This is the outer wall over the front and left side of a warehouse robot's lower body, seen from the front; it meets its counterpart at the middle of the front right and rear left corners, and 100 are needed a year. From the body's middle and the floor: it carries a cover sheet of 600 × 840 mm plan with 45 mm corners at 206.5 mm height and must end 20 mm above the floor; in the side, stop-button cups of 58 mm outside and 55 mm inside diameter sit 283 mm ahead and behind at 168 mm height, each with a 6 mm lamp 28 mm further ahead and 19 mm lower, and a 96 × 42 mm service opening lies 178 mm behind at 156 mm. In front, all at 44 mm height, are a bumper rail's M4 screws at ±75 mm, M4 screws through 5.5 mm holes in that rail into frame lugs at ±225 mm, and an 11 mm cable boot 125 mm to the left; people brush past and trolleys knock it.

It is a tall strip bent round one full corner and half a corner at each end. At 100 a year a mould doesn't pay, so I cut it flat by laser from 1.5 mm steel sheet, with every opening in it, and roll the corners to 45 mm. The steel also lets cups and cover sheet be welded on.

The wall runs from 20 to 206.5 mm, so the cover sheet lies on its top edge. The cup holes are 55 mm, the cups' inside, and the cups are welded on behind them. The ends stop short of the corner's middle to leave a 1 mm seam to the other half.

The rail's holes are 5.4 mm for clinch nuts, as 1.5 mm sheet holds no useful M4 thread. The lug holes are 7 mm, so the wall can shift a little on a welded frame. Edges that a hand meets are broken 0.3 mm. The welded top edge and the clinch-nut holes stay square.

CAD program (OpenSCAD, mm):

```openscad
// Front skirt.

$fn = 192;
eps = 0.05;

SIDES = [-1, 1];
CLINCH_HOLE = 5.4;  // self-clinching nut M4
EDGE_BREAK = 0.3;  // on cut edges that a hand meets
WIDTH = 600;
LENGTH = 840;
CORNER_R = 45;
SKIRT_Z = 20;
LEDGE_TOP = 208;
BAND_Z = 248;
SKIN = 1.5;  // thickness of this wall and of the cover sheet on it
SHELL_GAP = 1;  // the shell is two halves, which part in the front right and rear left corners
LEDGE_Z = LEDGE_TOP - SKIN;
NECK_W = 460;
NECK_L = 700;
NECK_R = 110;
STOP_Y = 283;
STOP_Z = 168;
CUP_D = 58;
CUP_WALL = 1.5;
// its nut just clears the cup
LAMP_AHEAD = 28;
LAMP_BELOW = 19;
LAMP_D = 6;
HATCH_Y = 178;
HATCH_Z = 156;
HATCH_L = 96;
HATCH_H = 42;
HATCH_R = 0.5;
BUMPER_Z = 44;
RAIL_SCREW_X = 75;
BUMPER_LEAD_X = -125;
BUMPER_LEAD_D = 11;
LUG_X = 225;
LUG_SKIRT_HOLE = 7;

// A block with rounded corners, whose outline grows by so much towards its top.
module rounded(w, l, r, h, grow = 0) {
    hull()
        for (x = SIDES, y = SIDES)
            translate([x * (w / 2 - r), y * (l / 2 - r), 0])
                cylinder(h = h, r1 = r, r2 = r + grow);
}

// Outer faces of the skirt, with the origin on the floor, y up and z outwards.
module on_side() {
    translate([-WIDTH / 2, 0, 0]) rotate([90, 0, -90]) children();
}

module on_end() {
    translate([0, -LENGTH / 2, 0]) rotate([90, 0, 0]) children();
}

module hole(at, d, edge_break = 0) {
    translate([at[0], at[1], -SKIN - eps])
        cylinder(h = SKIN + 2 * eps, d = d);
    if (edge_break > 0)
        translate([at[0], at[1], -edge_break])
            cylinder(h = edge_break + eps, r1 = d / 2, r2 = d / 2 + edge_break + eps);
}

// A strip rolled round the plan, with both bottom edges broken.
module rolled(w, l, r, z0, z1) {
    flare = EDGE_BREAK + eps;
    inner_w = w - 2 * SKIN;
    inner_l = l - 2 * SKIN;
    inner_r = r - SKIN;
    difference() {
        hull() {
            translate([0, 0, z0])
                rounded(w - 2 * EDGE_BREAK, l - 2 * EDGE_BREAK, r - EDGE_BREAK, EDGE_BREAK, EDGE_BREAK);
            translate([0, 0, z0 + EDGE_BREAK])
                rounded(w, l, r, z1 - z0 - EDGE_BREAK);
        }
        translate([0, 0, z0 - eps]) {
            rounded(inner_w, inner_l, inner_r, z1 - z0 + 2 * eps);
            rounded(inner_w + 2 * flare, inner_l + 2 * flare, inner_r + flare, flare, -flare);
        }
    }
}

// What lies beyond the front and left half of the shell, with seams on the
// diagonals of the front right and rear left corners.
module other_half() {
    x = NECK_W / 2 - NECK_R;
    y = NECK_R - NECK_L / 2;
    far = LENGTH / 2;
    gap = SHELL_GAP / 2;
    shift = gap / sqrt(2);
    beyond = [[x + far, y - far], [LENGTH, LENGTH], [-x - far, far - y], [-x, -y], [x, y]];
    inner_r = CORNER_R - SKIN;
    linear_extrude(BAND_Z) {
        polygon([for (p = beyond) p - [shift, shift]]);
        // broken edges of the seams
        for (s = SIDES)
            translate([s * (WIDTH / 2 - CORNER_R), -s * (LENGTH / 2 - CORNER_R)])
                rotate(-45) {
                    polygon([
                        [s * (CORNER_R - EDGE_BREAK - eps), -gap + eps],
                        [s * (CORNER_R + eps), -gap - EDGE_BREAK - eps],
                        [s * (CORNER_R + eps), -gap + eps]
                    ]);
                    polygon([
                        [s * (inner_r + EDGE_BREAK + eps), -gap + eps],
                        [s * (inner_r - eps), -gap - EDGE_BREAK - eps],
                        [s * (inner_r - eps), -gap + eps]
                    ]);
                }
    }
}

// One side wall and one end wall. The top edge, which is welded, and the holes for clinch nuts stay square.
module skirt() {
    difference() {
        rolled(WIDTH, LENGTH, CORNER_R, SKIRT_Z, LEDGE_Z);
        other_half();
        on_side()
            for (e = SIDES) {
                hole([e * STOP_Y, STOP_Z], CUP_D - 2 * CUP_WALL, EDGE_BREAK);
                hole([LAMP_AHEAD - e * STOP_Y, STOP_Z - LAMP_BELOW], LAMP_D + 0.2);
            }
        on_end() {
            for (s = SIDES) {
                hole([s * RAIL_SCREW_X, BUMPER_Z], CLINCH_HOLE);
                hole([s * LUG_X, BUMPER_Z], LUG_SKIRT_HOLE);
            }
            hole([BUMPER_LEAD_X, BUMPER_Z], BUMPER_LEAD_D);
        }
    }
}

module hatch() {
    translate([-HATCH_Y, HATCH_Z, -SKIN - eps])
        rounded(HATCH_L, HATCH_H, HATCH_R, SKIN + 2 * eps);
    translate([-HATCH_Y, HATCH_Z, -EDGE_BREAK])
        rounded(HATCH_L, HATCH_H, HATCH_R, EDGE_BREAK + eps, EDGE_BREAK + eps);
}

module front_skirt() {
    difference() {
        skirt();
        on_side() hatch();
    }
}

front_skirt();
```
